Connecting link of a table fan's sweep. One end rides on a crank in the moving head, the other on a pin fixed to the neck, so that the head swings about its pivot.

- The crank's axis is 71.2 mm behind the head's pivot; throw 12.5 mm.
- The neck's pin is 19 mm to the side of the pivot and 3.5 mm behind it, with the head looking straight ahead.
- Wanted: at least 70 degrees of sweep, equal to both sides.
- Both pins are plastic, 7 mm across and 1.7 mm long between a shoulder and an 11 mm washer. They lie in one plane.
- Load: 64 N, push or pull, with the link square to the crank; up to 740 N at the turning points, if someone shoves the head.
- It lies in the open under the head, in room air. Yearly need: 100,000.

Length comes first. With the head straight ahead, the neck's pin is 70.4 mm from the crank's axis. A link of about that length puts the middle of the sweep straight ahead. At 70 mm the head turns 40.7 degrees one way and 40.0 the other.

I blank it from 1.5 mm DC01 steel strip, pierced and cut out in one stroke, then zinc plated. The sheet leaves 0.2 mm of end play on the pins.

Pushing could buckle it, so I check the 9 mm waist: π² × 210,000 × 2.5 / 70² = 1,060 N, 1.4 times the 740 N of a shove at a turning point.

The eyes are 14 mm across, which leaves 3.4 mm of metal round each 7.2 mm hole and gives the washers a full seat. Rounded corners of 5 mm lead from eye to waist.

The model, in FreeCAD:

```python
"""Link."""

import FreeCAD as App
import Part
from FreeCAD import Vector

PLAY = 0.2
LINK_L = 70
LINK_W = 9
LINK_T = 1.5
LINK_PIN = 7
EYE_D = 14

eyes = [Vector(0, 0, 0), Vector(LINK_L, 0, 0)]

link = Part.makeBox(LINK_L, LINK_W, LINK_T, Vector(0, -LINK_W / 2, 0))
link = link.multiFuse([Part.makeCylinder(EYE_D / 2, LINK_T, p) for p in eyes])
link = link.removeSplitter()

corners = [
    e
    for e in link.Edges
    if e.BoundBox.ZLength > LINK_T / 2 and abs(e.CenterOfMass.y) > 1
]
link = link.makeFillet(5, corners)

for p in eyes:
    link = link.cut(Part.makeCylinder((LINK_PIN + PLAY) / 2, LINK_T, p))

result = link
Part.show(result)
```
